This plate carries the board platform of a pick and place machine. Datum: x = 0 on the platform's centre line, y = 0 at mid-cabinet, z = 0 at the rail seats; mm.

It joins a welded steel frame with 76 mm square tubes along x = ±260, y = -1518 to 982, and level with them four cross tubes at y = -1480, -330, 330 and 944. Their tops may lie up to 30 below the seats. Side plates begin at x = ±300.

On top:
- two 20 wide guide rails, x = ±130, y = -1278 to 742, M5 every 60
- screw pedestals, M8, x = ±81, y = -1030.4 and 495.4
- motor pedestal, M8, x = ±60, y = 622.2
- cable trough, M4, x = 196, y = -1300, -900, -500
- chain end, M4, x = 180.3 and 211.7, y = -335
- camera stands, M5, x = ±253 and ±271, y = ±170
- M12 × 1 sensor, screwed in, at (52, -965)
- 50 mm cable holes at (196, -270) and (75, 800)

An emergency stop brings 3.9 kN along y, 45 above the seats. 120 a year, indoors.

The rails need one true plane on a frame that welding distorts. So the plate is S235, which welds to the tubes, and it is faced only after welding and stress relief.

It is plasma-cut from 25.4 mm plate, 560 × 2460 mm. That width laps each tube by 58 mm and leaves 20 mm to the side plates. Facing takes off 2 mm and leaves 23.4 mm, except for an edge 8 mm wide at x = -140. The left rail is pushed against this edge before it is screwed down, which makes it straight; the right rail has no edge.

Eight 6.6 mm holes at x = ±180 take screws that hold the plate down while it is faced, since it is free between the tubes. In plain holes, the heads of these M6 screws would stand 6 mm above the plate, in the cutter's way. So each hole has a counterbore 11 mm wide and 9 mm deep from the unfaced top, which sinks the head 1 mm below the finished face. Facing leaves 7 mm of its depth.

The M5 threads for the rails are 9 mm deep and the M8 threads 14 mm. All are blind, so drilling never breaks into the frame. The sensor and cable holes go through.

The part in build123d (millimetres):

```python
"""Bed plate. Here z = 0 is the floor, and the rail seats lie at z = 671.5; x and y are as in the brief."""

import math
from dataclasses import dataclass, replace
from build123d import *

SHEET = 1.9
THIN = 1.52
THREE_SIXTEENTHS = 4.76
THREE_QUARTERS = 19.05
INCH = 25.4
FACED = 2
PITCH = {3: 0.5, 4: 0.7, 5: 0.8, 6: 1, 8: 1.25, 10: 1.5, 12: 1, 20: 2.5}  # M12 is the sensors' fine thread
CLEARANCE = {3: 3.4, 4: 4.5, 5: 5.5, 6: 6.6, 8: 9, 10: 11}
COUNTERBORE = {3: 6.5, 4: 8.5, 5: 9.5, 6: 11, 8: 14.5}
CLINCH_HOLE = 5.4
LENGTH = 2700
OVERHANG = 98
FRONT_NOSE = 1618
REAR_NOSE = LENGTH - FRONT_NOSE
TUBE = 76.2
HIGH_Z = 610
FRAME_FRONT, FRAME_REAR = OVERHANG + SHEET - FRONT_NOSE, REAR_NOSE - OVERHANG - SHEET
FRAME_TOP = HIGH_Z + TUBE / 2
TABLE = FRAME_TOP + INCH - FACED
BED_X = 280
HOLD_DOWN_D = 6.6
HOLD_DOWN_SINK = 9  # from the unfaced top: 2 to be faced off, 1 to spare and the M6 head's 6
RAIL_W = 20
RAIL_H = 17.5
RAIL_PITCH = 60
RAIL_SINK = 8.5
DATUM_W = 8
DATUM_H = 2
PLATFORM_ENDS = (-975, 440)
Y_RAIL_X = 130
Y_RAIL_MID = -268
Y_AXIS_H, Y_HOME_X = 45, 52
Y_SHOCK_NOSE = 26
Y_OVERRUN = 4
Y_AXIS = TABLE + Y_AXIS_H
Y_REACH = INCH / 2 + Y_OVERRUN + Y_SHOCK_NOSE
Y_FRONT_SEAT, Y_REAR_SEAT = PLATFORM_ENDS[0] - Y_REACH, PLATFORM_ENDS[1] + Y_REACH
Y_MOTOR_SEAT = Y_REAR_SEAT + 130
LOOP_X = 196
LOOP_Y = -270
SERVO_WAY = (75, 800)
BED_HOLE = 50
LOOP = (56, 22)
TROUGH_Y = (-1320, -305)
CHAIN = (74, 26)
CHAIN_LINK = 30
CHAIN_FOOT = 3
NOZZLE_Y = -225
CAMERA_AT = (262, NOZZLE_Y)
STAND_T = THREE_SIXTEENTHS
UP, DOWN, RIGHT, LEFT, BACK, FRONT = (Vector(v) for v in ((0, 0, 1), (0, 0, -1), (1, 0, 0), (-1, 0, 0), (0, 1, 0), (0, -1, 0)))
CUT = Mode.SUBTRACT
HALF_TURN = Rot(0, 0, 180)


def both(*sizes):
    return [side * size for size in sizes for side in (-1, 1)]


def row(middle, pitch, count):
    return [middle + pitch * (k - (count - 1) / 2) for k in range(count)]


def grid(*axes):
    xs, ys, zs = (a if isinstance(a, (list, tuple)) else [a] for a in axes)
    return [Vector(x, y, z) for x in xs for y in ys for z in zs]


def facing(point, way, x=None):
    """A place at the point whose z looks along way."""
    return Plane(point, x_dir=x, z_dir=way).location


def point_at(place, point):
    return (place * Pos(Vector(point))).position


def way_at(place, way):
    return point_at(place, way) - place.position


def block(x, y, z, mode=Mode.ADD):
    with Locations(tuple(sum(a) / 2 for a in (x, y, z))):
        Box(*(abs(a[1] - a[0]) for a in (x, y, z)), mode=mode)


def pegs(points, way, d, length, mode=Mode.ADD):
    with Locations(*[facing(p, way) for p in points]):
        Cylinder(d / 2, length, align=(Align.CENTER, Align.CENTER, Align.MIN), mode=mode)


def holes(points, way, d, depth):
    pegs(points, way, d, depth, CUT)


def tapped(points, way, d, depth):
    """Blind threads, with the core hole that runs on under the tap."""
    holes(points, way, d, depth)
    holes(points, way, round(d - PITCH[d], 1), depth + 2 * PITCH[d])


def panels(width, height, radius, *middles):
    """A sketch of rounded rectangles; a radius of half the narrow side gives slots."""
    with BuildSketch() as sketch:
        with Locations(*(middles or [(0, 0)])):
            if 2 * radius >= min(width, height):
                SlotOverall(max(width, height), min(width, height), rotation=90 * (height > width))
            else:
                RectangleRounded(width, height, radius)
    return sketch.sketch


def slab(sketch, axis, ends, mode=Mode.ADD):
    """Extrudes a sketch of (y, z), (x, z) or (x, y) between two places on the axis."""
    low, high = sorted(ends)
    plane = {"x": Plane.YZ.offset(low), "y": Plane.XZ.offset(-high), "z": Plane.XY.offset(low)}[axis]
    extrude(plane * sketch, amount=high - low, dir=plane.z_dir, mode=mode)


@dataclass(frozen=True)
class Bolts:
    """Like screws: points on the face that they draw shut, out toward their heads, grip from there to under the head."""
    kind: str
    d: int
    length: int
    grip: float
    points: list
    out: Vector

    @property
    def seats(self):
        return [p + self.out * self.grip for p in self.points]

    def at(self, place):
        return replace(self, points=[point_at(place, p) for p in self.points], out=way_at(place, self.out))

    def clear(self, sink=0):
        holes(self.points, self.out, CLEARANCE[self.d], self.grip)
        if sink:
            holes(self.seats, self.out, COUNTERBORE[self.d], sink)

    def tap(self, through=0):
        if through:
            holes(self.points, -self.out, self.d, through)
        else:
            tapped(self.points, -self.out, self.d, self.depth)

    def clinch(self, sheet):
        """The holes of their clinch nuts."""
        holes(self.points, -self.out, CLINCH_HOLE, sheet)

    def sockets(self):
        """The threads of a bought part."""
        holes(self.points, -self.out, self.d, self.depth)

    @property
    def depth(self):
        return math.ceil(self.length - self.grip + 1.5 * PITCH[self.d])


Y_FRONT = facing((0, Y_FRONT_SEAT, Y_AXIS), FRONT, LEFT)
Y_REAR = facing((0, Y_REAR_SEAT, Y_AXIS), BACK, RIGHT)
Y_MOTOR = facing((0, Y_MOTOR_SEAT, Y_AXIS), BACK, RIGHT)
LOOP_FIXED = Pos(LOOP_X, TROUGH_Y[1] - 10, TABLE) * Rot(0, 0, -90)
CHAIN_BOLTS = {size: Bolts("Button", 4, 8, CHAIN_FOOT, grid(CHAIN_LINK / 2 + 5, both(size[0] / 3 - 3), 0), UP) for size in (CHAIN, LOOP)}
TROUGH_BOLTS = Bolts("Button", 4, 8, THIN, grid(LOOP_X, row(-900, 400, 3), TABLE), UP)
LOOP_BOLTS = replace(CHAIN_BOLTS[LOOP], length=10, grip=CHAIN_FOOT + THIN)
Y_RAIL_HOLES = row(0, RAIL_PITCH, 34)
Y_RAIL_BOLTS = Bolts("Cap", 5, 16, RAIL_H - RAIL_SINK, grid(both(Y_RAIL_X), [Y_RAIL_MID + y for y in Y_RAIL_HOLES], TABLE), UP)
Y_FOOT_BOLTS = Bolts("Cap", 8, 30, 18, grid(both(81), Y_AXIS_H, INCH / 2), FRONT)
Y_MOTOR_FOOT_BOLTS = Bolts("Cap", 8, 30, 18, grid(both(60), Y_AXIS_H, THREE_QUARTERS / 2), FRONT)
STAND_BOLTS = Bolts("Cap", 5, 12, STAND_T, grid(row(CAMERA_AT[0], 18, 2), CAMERA_AT[1] + 55, TABLE), UP)
CAMERA_CORNERS = [Location(), Pos(-2 * CAMERA_AT[0], 0, 0), HALF_TURN, HALF_TURN * Pos(-2 * CAMERA_AT[0], 0, 0)]
Y_HOME, BED_WAYS = Vector(Y_HOME_X, PLATFORM_ENDS[0] + 10, TABLE), grid(LOOP_X, LOOP_Y, TABLE) + grid(*SERVO_WAY, TABLE)
BED_Y, DATUM_X = (FRAME_FRONT + 20, FRAME_REAR - 20), -Y_RAIL_X - RAIL_W / 2
BED_HOLD_DOWNS = grid(both(180), row(Y_RAIL_MID, 700, 4), TABLE + FACED)

with BuildPart() as bed:
    slab(panels(2 * BED_X, BED_Y[1] - BED_Y[0], 10, (0, sum(BED_Y) / 2)), "z", (FRAME_TOP, TABLE))
    block((DATUM_X - DATUM_W, DATUM_X), BED_Y, (TABLE, TABLE + DATUM_H))
    holes(BED_WAYS, DOWN, BED_HOLE, INCH)
    for bolts in (Y_RAIL_BOLTS, Y_FOOT_BOLTS.at(Y_FRONT), Y_FOOT_BOLTS.at(Y_REAR), Y_MOTOR_FOOT_BOLTS.at(Y_MOTOR), TROUGH_BOLTS, LOOP_BOLTS.at(LOOP_FIXED), *(STAND_BOLTS.at(c) for c in CAMERA_CORNERS)):
        bolts.tap()
    holes([Y_HOME], DOWN, 12, INCH)
    holes(BED_HOLD_DOWNS, DOWN, HOLD_DOWN_D, INCH)
    holes(BED_HOLD_DOWNS, DOWN, COUNTERBORE[6], HOLD_DOWN_SINK)

result = bed.part
```
